A folding drone arm needs a bracket between two hub plates 40 mm apart. The fold axis lies 15.5 mm above the lower plate. From it, both plates have 3.4 mm holes 24 and 46 mm inboard, 12.5 mm to either side. The arm has lugs 19.8 mm over their outsides on a 3.96 mm pin, and a 29 mm flange whose face lies 6 mm outboard of the pin; it must stop at 5° above level and 85° below. With the arm open, two 2.5 mm safety holes through its lugs lie 1 mm inboard and 9.5 mm above the axis, and 10 mm inboard and 0.5 mm below it; the bracket needs holes to match. A 3.96 mm lock bar crosses 7 mm above the axis and slides from 15.5 to 10 mm inboard, plus 2 mm for wear. A spring behind it rests on an M5 × 4 set screw whose tip is 39.5 mm inboard. Knobs on the bar leave 30.6 mm between them. Rotor thrust is 20 N, 278 mm out. Motor leads pass below the pin. Yearly need: 1,800, for outdoor use.

Thrust makes 5.6 N m, which reaches the stop as about 500 N at an 11 mm lever. I mill the bracket from 6061-T6: two 5 mm cheeks, 30 mm over their outsides, so the knobs clear them and the lugs have 0.1 mm each side.

Each nose's front leans 5° and stops the open arm; its underside stops the folded one. The slots let the bar reach 8 mm inboard, 2 mm more for wear.

The hub screws' threads go 7.5 mm into the cheeks, with 1 mm of wall beside them. Between them, pockets thin the cheeks to 3 mm. A web 6 mm thick and 8 mm high ties the cheeks and takes the M5 screw. The space under it is open for the leads.

Both cheeks are cut while the block is solid, so they can't chatter, and their holes and slots line up. The room between them is cleared afterwards.

The model, in build123d:

```python
"""Hinge bracket."""

from math import cos, radians, sin
from build123d import *

M3 = 3
M5 = 5
GAP = 40
PIVOT_UP = 15.5
DIHEDRAL = 5
BRACKET_W, CHEEK_T, CHEEK_EDGE = 30, 5, 0.5
BRACKET_BACK, BRACKET_FRONT = -49.5, -20.5
BRACKET_TOP, BRACKET_BOTTOM = GAP - PIVOT_UP, -PIVOT_UP
NOSE_TOP, NOSE_R, CHEEK_R = 15.5, 7, 3
NOSE_STEP_X, NOSE_STEP = (-8, -5), 1
WAIST_X, WAIST_Z = -43.5, (-5, 12)
EYE_X, EYE_D = -35, 3.8
POST_X, POST_Y, POST_THREAD = (-46, -24), 12.5, 7.5
NOTCH_X, NOTCH_W, NOTCH_TOP, NOTCH_BOTTOM = -35, 14, 15.5, -10.5
WINDOW = [(-40, -8), (-27, -8), (-27, -4), (-18, -4), (-18, 0.5), (-40, 0.5)]
WINDOW_R = 1.6
WEB_FRONT, WEB_Z, WEB_R = -37.5, (3, 11), 4.2
RELIEF_FRONT, RELIEF_W = -28, 24  # pockets inside the cheeks, between the posts
PIN_D = 4
SAFETY_HOLES, SAFETY_D = ((-1, 9.5), (-10, -0.5)), 2.5
LOCK_Z, SLOT_X, SLOT_W = 7, (-28.5, -8), PIN_D
FLANGE_X = 6


def turned(point, angle):
    """A point of a plane, turned about the origin."""
    c, s = cos(radians(angle)), sin(radians(angle))
    return point[0] * c - point[1] * s, point[0] * s + point[1] * c


POSTS = [(x, side * POST_Y) for x in POST_X for side in (1, -1)]


def cheek_outline(notches=True):
    """The nose's front stops the spread arm, its underside the folded one."""
    tilt = radians(DIHEDRAL)
    chin = turned((FLANGE_X, -FLANGE_X), DIHEDRAL)
    brow = ((FLANGE_X - NOSE_TOP * sin(tilt)) / cos(tilt), NOSE_TOP)
    throat = (BRACKET_FRONT, (BRACKET_FRONT * sin(tilt) - FLANGE_X) / cos(tilt))
    step = [(NOSE_STEP_X[1], NOSE_TOP), (NOSE_STEP_X[0], NOSE_TOP - NOSE_STEP), (BRACKET_FRONT, NOSE_TOP - NOSE_STEP)]
    with BuildSketch() as cheek:
        Polygon((BRACKET_BACK, BRACKET_BOTTOM), (BRACKET_FRONT, BRACKET_BOTTOM), throat, chin, brow, *step,
                (BRACKET_FRONT, BRACKET_TOP), (BRACKET_BACK, BRACKET_TOP), align=None)
        fillet(cheek.vertices().sort_by(Axis.X)[-1], NOSE_R)
        fillet([cheek.vertices().sort_by_distance(p)[0] for p in (throat, brow, *step)], CHEEK_R)
        if notches:
            with Locations((NOTCH_X, NOTCH_TOP + GAP / 2), (NOTCH_X, NOTCH_BOTTOM - GAP / 2)):
                RectangleRounded(NOTCH_W, GAP, CHEEK_R, mode=Mode.SUBTRACT)
            with Locations((WAIST_X, WAIST_Z[0])):
                RectangleRounded(GAP, WAIST_Z[1] - WAIST_Z[0], WEB_R, align=(Align.MAX, Align.MIN), mode=Mode.SUBTRACT)
    return cheek.sketch


def cheek_openings():
    """The lock bar's slot and the stepped window under it."""
    with BuildSketch() as cuts:
        Polygon(*WINDOW, align=None)
        fillet(cuts.vertices(), WINDOW_R)
        with Locations((sum(SLOT_X) / 2, LOCK_Z)):
            SlotCenterToCenter(SLOT_X[1] - SLOT_X[0], SLOT_W)
    return cuts.sketch


def bracket_room():
    """The room between the cheeks, from the web outward."""
    with BuildSketch() as room:
        with Locations((WEB_FRONT, 0)):
            RectangleRounded(RELIEF_FRONT - WEB_FRONT, RELIEF_W, WEB_R, align=(Align.MIN, Align.CENTER))
        with Locations((WEB_FRONT + WEB_R, 0)):
            Rectangle(2 * GAP, BRACKET_W - 2 * CHEEK_T, align=(Align.MIN, Align.CENTER))
    return room.sketch


inside = BRACKET_W - 2 * CHEEK_T
with BuildPart() as bracket:
    with BuildSketch(Plane.XZ):
        add(cheek_outline())
        add(cheek_openings(), mode=Mode.SUBTRACT)
        Circle(PIN_D / 2, mode=Mode.SUBTRACT)
        with Locations((EYE_X, LOCK_Z)):
            Circle(EYE_D / 2, mode=Mode.SUBTRACT)
        with Locations(*SAFETY_HOLES):
            Circle(SAFETY_D / 2, mode=Mode.SUBTRACT)
    extrude(amount=BRACKET_W / 2, both=True)
    chamfer([e for f in bracket.faces().filter_by(Plane.XZ) for e in f.edges()], CHEEK_EDGE)
    with BuildSketch():
        add(bracket_room())
    extrude(amount=GAP, both=True, mode=Mode.SUBTRACT)
    with Locations((BRACKET_BACK, 0, WEB_Z[0] - GAP / 2), (BRACKET_BACK, 0, WEB_Z[1] + GAP / 2)):
        Box(GAP, inside, GAP, mode=Mode.SUBTRACT)
    for face in (Plane.XY.offset(BRACKET_TOP), Plane.XY.offset(BRACKET_BOTTOM).rotated((180, 0, 0))):
        with Locations(face), Locations(*POSTS):
            Hole(M3 / 2, POST_THREAD)
    with Locations(Plane.YZ), Locations((0, LOCK_Z)):  # the spring and its set screw go in from the hub's side
        Hole(M5 / 2)

result = bracket.part
```
